The lifting carriage of a parking crane runs on hard steel guide rails, one on each of two columns. A backing between column and rail has to hold the rail and make it replaceable.
- Column: box section with a 10 mm wall; the backing is fixed to its flat outer face.
- Guide rail: 60 mm thick and 80 mm wide. Its outer edge must stand 100 mm from the column.
- Each column has two rails of 3,330 mm, end to end. Their joint must be backed without a break.
- Rail screws: M16 x 80 countersunk, flush with the rail's outer edge, every 370 mm, 20 mm off the middle. The first sits 185 mm from a rail's end.
- Rollers push the rail sideways with up to 25 kN.
- 120 pieces a year, three for each column.

A 10 mm column wall is too thin to hold M16 screws that are loaded by rollers. Flat bar of S355, 40 x 80 mm, gives them a proper thread and sets the rail's edge at 40 + 60 = 100 mm from the column. The screws reach 20 mm into it, 1.25 times their diameter.

The 6,660 mm run is divided into three strips of 2,220 mm. The middle one then spans the rails' joint with 1,110 mm on each side, and each strip holds exactly six screws at the 370 mm pitch.

The bars are sawn to length and welded to the column. Welding pulls them a little, so the threaded holes are drilled and tapped afterwards, in line over the finished mast. They go right through the strip and end in the column's wall, where the point of the 14 mm drill leaves a dimple about 4 mm deep. The screws need only the first 20 mm of thread, so an ordinary tap reaches far enough. The strip's 80 mm width matches the rail, so it doesn't stand in the rollers' way.

CAD program (FreeCAD, mm):

```python
"""Guide strip, drawn about its middle: Z runs along the column, whose face lies at x = -20, and the rail lies on x = 20."""

import FreeCAD as App
import Part
from FreeCAD import Vector

X = Vector(1, 0, 0)
STRIP = (40, 80)
GUIDE_L = 3330
STRIP_L = 2 * GUIDE_L / 3  # the middle one of three strips bridges the guide's joint, which is dowelled and ground flush
GUIDE_SCREW_Y = 20
GUIDE_SCREW_PITCH = 370
STRIP_SCREW_Z = [GUIDE_SCREW_PITCH * (k + 0.5) - STRIP_L / 2 for k in range(round(STRIP_L / GUIDE_SCREW_PITCH))]

holes = [Part.makeCylinder(16 / 2, STRIP[0], Vector(-STRIP[0] / 2, GUIDE_SCREW_Y, z), X) for z in STRIP_SCREW_Z]

piece = Part.makeBox(STRIP[0], STRIP[1], STRIP_L, Vector(-STRIP[0] / 2, -STRIP[1] / 2, -STRIP_L / 2))
piece = piece.cut(holes)

result = piece
Part.show(result)
```
